Where the cable conduit leaves the middle of the robot's turret, something must hold its clamp upright. Datum: the turret's flat top, and the vertical plane of the clamp's back. The clamp's two M6 screws lie 89 above the top and 88 apart, and take nuts behind the plane. The conduit runs vertically, 42 in front of it. A sleeve's rim begins 5.5 in front of the plane, so stand behind it. There the turret has two M8 threads, 16 from the plane and 24 apart, centred under the clamp.

Allow for a tug of 150 N from the moving cables, in any direction. Splashes occur. We build 300 robots a year, with one of these in each.

An upright plate with a foot turned away from the sleeve meets every interface with one bend. It is laser cut from 4 mm mild steel, bent, and zinc plated against splashes.

The upright is 48 wide. The tug acts at the conduit, 89 high and 42 in front, and bends the upright most when it slants, square to a lever of √(89² + 42²) = 98. That gives 150 x 98 / (48 x 4²/6) = 115 N/mm², just under half of the 235 that S235 bears. At the top it widens to a head of 108 x 24, which leaves 10 beyond each clamp screw.

The foot is 26 long. With an inside bend radius of 4, the curve ends 8 from the plane, and the M8 heads begin at 9.5, so they sit flat. The foot's holes would lie only 3.5 from the bend and be pulled out of round, so they are drilled afterwards in a jig.

The part in build123d (millimetres):

```python
"""Conduit bracket. The origin lies midway between the clamp's screws, in the plane of the clamp's back. X points down, to the turret's top at x = 89; Z points away from the clamp."""

from typing import NamedTuple
from build123d import *

METRIC = {3: (0.5, 2.5, 3.4, 6.5), 4: (0.7, 3.3, 4.5, 8), 5: (0.8, 4.2, 5.5, 10), 6: (1, 5, 6.6, 11), 8: (1.25, 6.8, 9, 15), 10: (1.5, 8.5, 11, 18), 12: (1.75, 10.2, 13.5, 20), 16: (2, 14, 17.5, 26), 20: (2.5, 17.5, 22, 33)}


class Holes(NamedTuple):
    """Like holes in one face, whose Z points out of the metal."""
    face: Location
    points: list
    d: float
    depth: float
    through: bool = False
    pitch: float = 0  # tapped
    core: float = 0  # tap drill
    sink: tuple = ()  # counterbore: diameter, depth
    reamed: bool = False

    def places(self, lift=0):
        return [self.face * Pos(x, y, lift) for x, y in self.points]

    def heads(self, *frames, lift=0):
        """Where screw heads bear, on each of these copies of the piece."""
        return [frame * place for frame in frames or [ORIGIN] for place in self.places(lift - (self.sink[1] if self.sink else 0))]


def clear(face, points, m, depth, sink=0):
    return Holes(face, points, METRIC[m][2], depth, True, sink=(METRIC[m][3], sink) if sink else ())


def up(z):
    return Pos(0, 0, z)


BACK = Rot(0, -90, 0)
ORIGIN = Location()
CLAMP_POINTS = [(0, -44), (0, 44)]
BRACKET_HEAD, BRACKET_WIDTH, BRACKET_HIGH, BRACKET_FOOT, BRACKET_THICK = (24, CLAMP_POINTS[1][1] * 2 + 20), 48, 89, 26, 4
BRACKET_SOLE, BRACKET_POINTS = Pos(BRACKET_HIGH, 0, 0) * BACK, [(16, -12), (16, 12)]
BRACKET_HOLES = [clear(up(BRACKET_THICK), CLAMP_POINTS, 6, BRACKET_THICK), clear(BRACKET_SOLE * up(BRACKET_THICK), BRACKET_POINTS, 8, BRACKET_THICK)]


def corners(profile):
    """The (radius, z) points of a turned profile, with its chamfers."""
    points, out = [Vector(p[0] / 2, p[1]) for p in profile], []
    for k, p in enumerate(points):
        size = profile[k][2] if len(profile[k]) > 2 else 0
        out += [p + (q - p).normalized() * size for q in (points[k - 1], points[(k + 1) % len(points)])] if size else [p]
    return [(round(p.X, 4), round(p.Y, 4)) for p in out]


def half_section(profile):
    return Face(Wire.make_polygon([(r, 0, z) for r, z in corners(profile)]))


def turned(profile, at=ORIGIN):
    return at * Solid.revolve(half_section(profile), 360, Axis.Z)


def outline(points, radius=0, at=ORIGIN):
    anticlockwise = sum(a[0] * b[1] - a[1] * b[0] for a, b in zip(points, [*points[1:], points[0]])) > 0
    with BuildSketch() as sketch:
        Polygon(*(points if anticlockwise else points[::-1]), align=None)
        if radius:
            fillet(sketch.vertices(), radius)
    return at * sketch.face()


def panel(size, radius, at=ORIGIN):
    return outline([(x * size[0] / 2, y * size[1] / 2) for x, y in ((1, 1), (-1, 1), (-1, -1), (1, -1))], radius, at)


def drill(*groups):
    """Cuts these holes in the piece that is being built. A blind thread is drilled three pitches deeper."""
    for g in groups:
        d, depth = (g.core, g.depth + 3 * g.pitch) if g.pitch and not g.through else (g.d, g.depth + 0.2 * g.through)
        mouth, step = g.sink or ((g.d, g.depth) if d != g.d else (d, 0))
        profile = [(0, 0.2), (mouth, 0.2), *([(mouth, -step), (d, -step)] if step else []), (d, -depth), (0, -depth)]
        add([turned(profile, place) for place in g.places()], mode=Mode.SUBTRACT)


sole, inside = BRACKET_HIGH, BRACKET_HIGH - BRACKET_THICK
with BuildPart() as bracket:
    with BuildSketch(Plane.XZ) as side:
        Polygon((0, 0), (sole, 0), (sole, BRACKET_FOOT), (inside, BRACKET_FOOT), (inside, BRACKET_THICK), (0, BRACKET_THICK), align=None)
        for x, z, radius in ((inside, BRACKET_THICK, BRACKET_THICK), (sole, 0, 2 * BRACKET_THICK)):
            fillet([v for v in side.vertices() if abs(v.X - x) + abs(v.Y - z) < 0.01], radius)
    extrude(amount=BRACKET_WIDTH / 2, both=True)
    extrude(panel(BRACKET_HEAD, 4), BRACKET_THICK)
    drill(*BRACKET_HOLES)

result = bracket.part
```
